The frame of a pull-out steam-iron valve guides a spring-loaded stem over 4.5 mm, bears the selector that lifts it, and clicks into the iron; 300,000 a year, at up to 70 °C. In mm from the selector's pivot along the stem's axis, the iron's seat is at 9, over a 13 bore that is widened at its sides for the guide clips' arms, and its latch ledge at 16.8, 5.9 off the axis; the stem has a 4.4 shank, a 7 collar at 33 and a lug 3.8 wide reaching 5.7 out, and its spring (6 outside, 5 inside) presses 6 N at 9. The selector has an 8 mm drum, a 12-radius wheel up to 7 above the axis and a 3.4 pin above; the cap, 25.8 wide inside, is held at 5 against a 30 N pull and needs support at -13, while two guide clips 5.6 wide grip edges 1.5 thick, 11.2 off the axis, and lead into the iron with springy arms that run from 11.2 off the axis at 9 to 7 off it at 18.

One piece must guide, bear and latch, so I mould it in clear polycarbonate, which is tough enough for a latch tongue and stays stiff at 70 °C. The core pulls along the axis, so the bores along it are drafted.

The tube's bore is 7.4 mm at its open end. At the floor it steps down to 5 mm, which leaves a ring for the spring. A side slot, open at the tube's end, takes the lug and stops the stem turning. Above the flange a sleeve cradles the drum and runs on as a trough under the shank; a hood with a forked slot holds the pin.

The tongue is 10 mm long and thins from its root. Its bump reaches 6.4 mm from the axis, 0.5 mm behind the ledge, with a 65° holding ramp. I expect about 20 N, to be tested.

Two barbs, 4.6 mm wide, take 15 N each from the cap. Two tenons on a deck carry its front, so a push on the cap does not rest on the barbs alone.

CAD program (CadQuery, mm):

```python
"""Housing."""

import cadquery as cq
from math import radians, tan

AXIS_Z = 6.5  # the stem's axis above the flange's lowest edge; heights count from that axis
CORE_DRAFT = 0.6
PLAY, SNUG = 0.3, 0.1  # in a running fit, and in a seat
CORNER_R, EDGE_R, SMALL_R = 0.8, 0.5, 0.3
FAR = 40  # reaches beyond the housing in any direction
FLANGE_X, FLANGE_T, FLANGE_W, FLANGE_R = 7.5, 1.5, 27, 2.5
FLANGE_LOW, FLANGE_TOP = -3.6, 7.2  # at the sides; it dips under the tube
FLOOR_X = FLANGE_X + FLANGE_T
TUBE_D, TUBE_BORE, TUBE_L = 11.6, 7.4, 27
CHANNEL_W, CHANNEL_TOP = 4.6, 3.9  # along the bore: it leaves the tongue flat underneath, with room to bend
SLEEVE_X, SLEEVE_W, SLEEVE_H, SLEEVE_BORE = -9, 10.4, 7.4, 5
CRADLE_X, TROUGH_TOP = 0.8, -0.2
SLOT_X, SLOT_W = 21.5, 3.8
TONGUE_L, TONGUE_W, TONGUE_TOP, BUMP_TOP, SLIT = 10, 4, 5.6, 6.4, 1
TONGUE_SIDE = [(-1, 0), (-1, 6.6), (0, 6.6), (0, TONGUE_TOP),  # (x from the floor, z): it thins from its root;
               (7.4, 5.1), (8, BUMP_TOP), (8.3, BUMP_TOP), (TONGUE_L, TONGUE_TOP), (TONGUE_L, 0)]  # 65 degrees hold, 25 lead in
FIN_T, FIN_R = 1.3, 1.5
FIN_PLAN = [(FLOOR_X, 10), (16.2, 8.1), (17.2, 6.6), (19, 6.4), (23, 3.6)]  # (x, y)
HOOD_X, HOOD_Y, HOOD_LOW, HOOD_TOP, HOOD_R, HOOD_WALL = 3.5, 12.8, -3.4, 8.7, 4, 1.4
HOOD_PLAN = [(-0.6, 3.6), (HOOD_X, 8.5), (HOOD_X, FAR), (FLOOR_X, FAR)]  # its roof reaches round the pivot
BARB_X, BARB_Z, BARB_W, BARB_H, BARB_LAND = 5, 2, 4.6, 0.8, 0.3
DECK_Z, TENON_X, TENON_Y, TENON_T = -2.2, -13.1, 8, 1.4  # a deck under the wheel ends in two tenons
DECK_PLAN = [(SLEEVE_X, 2.6), (TENON_X, 2.7), (-11.2, TENON_Y - SNUG), (-8, TENON_Y), (HOOD_X, 12.3), (FLANGE_X, 12.3)]
CLIP_Z = 1.5
ARM_PITCH = 4
FOOT_X = 6.4
FOOT_Y = 11.2
FOOT_H = 5.6
WHEEL_R = 12
WHEEL_TOP = 7
PIVOT_D = 3.4
SHANK_D, HOOK_R = 4.4, 0.8  # the stem's shank ends in a round-nosed hook, which follows the cam
CAM_R = 4.8  # from the pivot to the centre of the hook's nose at dry
CAM_DRAFT = 1.5  # the loaded hook leans as much
CAM_LEAN = (WHEEL_TOP - SHANK_D / 2) * tan(radians(CAM_DRAFT))
DRUM_R = CAM_R - HOOK_R + CAM_LEAN  # the cam's base circle is also the main journal


def mirrored(half):
    """A whole outline from its points on the +y side."""
    return half + [(x, -y) for x, y in reversed(half) if y]


def prism(plane, outline, reach=FAR):
    """An outline drawn out to both sides of its plane."""
    return cq.Workplane(plane).workplane(offset=-reach).polyline(outline).close().extrude(2 * reach)


def arch(y, low, top, radius):
    """An outline on the flange's front, with its two upper corners rounded."""
    return (
        cq.Workplane("YZ", origin=(FLANGE_X, 0, 0))
        .moveTo(-y, low)
        .lineTo(y, low)
        .lineTo(y, top - radius)
        .tangentArcPoint((-radius, radius))
        .lineTo(radius - y, top)
        .tangentArcPoint((-radius, -radius))
        .close()
    )


def drafted_pin(x, diameter, length):
    """A bore or spigot that narrows from x toward the cap."""
    return cq.Workplane("YZ", origin=(x, 0, 0)).circle(diameter / 2).extrude(-length, taper=CORE_DRAFT)


def tube_bore():
    """The room in the guide tube and the sleeve."""
    end = FLOOR_X + TUBE_L
    return (
        cq.Workplane("YZ", origin=(end, 0, CHANNEL_TOP / 2))
        .rect(CHANNEL_W, CHANNEL_TOP)
        .extrude(-TUBE_L, taper=CORE_DRAFT)
        .union(drafted_pin(end, TUBE_BORE, TUBE_L))
        .union(drafted_pin(FLOOR_X, SLEEVE_BORE, FLOOR_X - SLEEVE_X))
    )


side = FLANGE_W / 2
housing = (
    cq.Workplane("YZ", origin=(FLANGE_X, 0, 0))
    .polyline([(side, FLANGE_TOP), (-side, FLANGE_TOP), (-side, FLANGE_LOW),
               (-side / 2, -AXIS_Z), (side / 2, -AXIS_Z), (side, FLANGE_LOW)])
    .close()
    .extrude(FLANGE_T)
    .edges("|X and (not >Z)").fillet(EDGE_R)
    .edges("|X and >Z").fillet(FLANGE_R)
    .faces(">X").edges().fillet(SMALL_R)
)

# guide tube
tube = cq.Workplane("YZ", origin=(FLOOR_X, 0, 0)).circle(TUBE_D / 2).extrude(TUBE_L, taper=CORE_DRAFT)
housing = (
    housing.union(tube)
    .edges(cq.selectors.NearestToPointSelector((FLOOR_X, 0, 0))).fillet(SMALL_R)
    .edges(cq.selectors.NearestToPointSelector((FLOOR_X + TUBE_L, 0, 0))).fillet(EDGE_R)
)

# fins, which limit how far the clips' arms bend
plan = prism("XY", mirrored(FIN_PLAN)).edges("|Z and (not (<X or >X))").fillet(FIN_R)
fins = (
    cq.Workplane("YZ", origin=(FLOOR_X, 0, CLIP_Z))
    .rarray(1, ARM_PITCH, 1, 2)
    .rect(FLANGE_W, FIN_T)
    .extrude(TUBE_L, taper=CORE_DRAFT)
    .intersect(plan)
)
housing = housing.union(fins)

# slit round the latch tongue
slit = cq.Workplane("XY", origin=(FLOOR_X, 0, 0)).box(
    TONGUE_L + SLIT, TONGUE_W + 2 * SLIT, TUBE_D, centered=(False, True, False)
)
housing = housing.cut(slit)

# its bump clicks 0.5 behind a ledge in the iron, and holds about 20 N
tongue = (
    prism("XZ", [(FLOOR_X + x, z) for x, z in TONGUE_SIDE], TONGUE_W / 2)
    .edges(cq.selectors.NearestToPointSelector((FLOOR_X, 0, TONGUE_TOP)))
    .fillet(CORNER_R)
)
housing = housing.union(tongue)

# a sleeve cradles the cam's drum, and runs on as a trough that takes the hook's side push
trough = (
    cq.Workplane("YZ", origin=(CRADLE_X, 0, TROUGH_TOP + FAR / 2))
    .rect(FAR, FAR)
    .extrude(-FAR, taper=-CORE_DRAFT)
)
drum = (
    cq.Workplane("XY", origin=(-PLAY / 2, 0, WHEEL_TOP))
    .circle(DRUM_R + PLAY / 2)
    .extrude(TROUGH_TOP - WHEEL_TOP, taper=CAM_DRAFT)
)
sleeve = (
    cq.Workplane("YZ", origin=(FLANGE_X, 0, 0))
    .slot2D(SLEEVE_W, SLEEVE_H)
    .extrude(SLEEVE_X - FLANGE_X, taper=CORE_DRAFT)
    .cut(trough)
    .cut(drum)
)
housing = housing.union(sleeve)

# the deck's tenons carry the cap's front, so that the snaps only take the pull
deck = (
    cq.Workplane("YZ", origin=(TENON_X, 0, DECK_Z))
    .rect(FLANGE_W, TENON_T)
    .extrude(FLANGE_X - TENON_X, taper=-CORE_DRAFT)
    .intersect(prism("XY", mirrored(DECK_PLAN)))
    .faces("<X").edges("not |Z").chamfer(2 * SNUG)
)
housing = housing.union(deck)

# the hood plugs into the cap
hood_room = arch(
    HOOD_Y - HOOD_WALL, HOOD_WALL - HOOD_TOP, HOOD_TOP - HOOD_WALL, HOOD_R - HOOD_WALL
).extrude(-FLOOR_X, taper=-CORE_DRAFT)
hood_slope = prism("XZ", [(FLOOR_X, FLANGE_TOP), (FLOOR_X, FLANGE_TOP + FAR), (FLOOR_X - FAR, FLANGE_TOP + FAR)])
# fork for the pivot, with a flared mouth
fork = cq.Workplane("XY", origin=(-PLAY / 2, 0, 0)).circle((PIVOT_D + PLAY) / 2).extrude(FAR)
mouth = (
    cq.Workplane("XY", origin=(-PLAY / 2, 0, 0))
    .polyline(mirrored([(0, (PIVOT_D + PLAY) / 2), (-FAR, FAR / 4)]))
    .close()
    .extrude(FAR)
)
hood = (
    arch(HOOD_Y, HOOD_LOW, HOOD_TOP, HOOD_R)
    .extrude(-FLOOR_X, taper=CORE_DRAFT)
    .mirror("YZ", (FLANGE_X, 0, 0), union=True)
    .cut(hood_room)
    .intersect(prism("XY", mirrored(HOOD_PLAN)))
    .cut(hood_slope)
    .cut(fork)
    .cut(mouth)
    .cut(cq.Workplane("XY").cylinder(WHEEL_TOP, WHEEL_R + PLAY))  # room for the wheel's rim
)
housing = housing.union(hood)

# barbs for the cap
barbs = (
    prism("XY", [(HOOD_X, HOOD_Y - SNUG), (BARB_X, HOOD_Y - SNUG), (BARB_X, HOOD_Y + BARB_H),
                 (BARB_X - BARB_LAND, HOOD_Y + BARB_H)], BARB_W / 2)
    .translate((0, 0, BARB_Z))
    .mirror("XZ", union=True)
)
housing = housing.union(barbs).cut(tube_bore())

# slot for the stem's lug
slot = (
    cq.Workplane("YZ", origin=(SLOT_X, -TUBE_D / 2, 0))
    .rect(TUBE_D, SLOT_W)
    .extrude(TUBE_L, taper=-CORE_DRAFT)
)
housing = housing.cut(slot)

# notches for the clips' feet and the cap's tabs
notches = (
    cq.Workplane("YZ", origin=(FOOT_X - SNUG, HOOD_Y, CLIP_Z))
    .rect(2 * (HOOD_Y - FOOT_Y), FOOT_H + SNUG)
    .extrude(TUBE_L)
    .edges("|X").fillet(SNUG)
    .mirror("XZ", union=True)
)
housing = housing.cut(notches)

result = housing
```
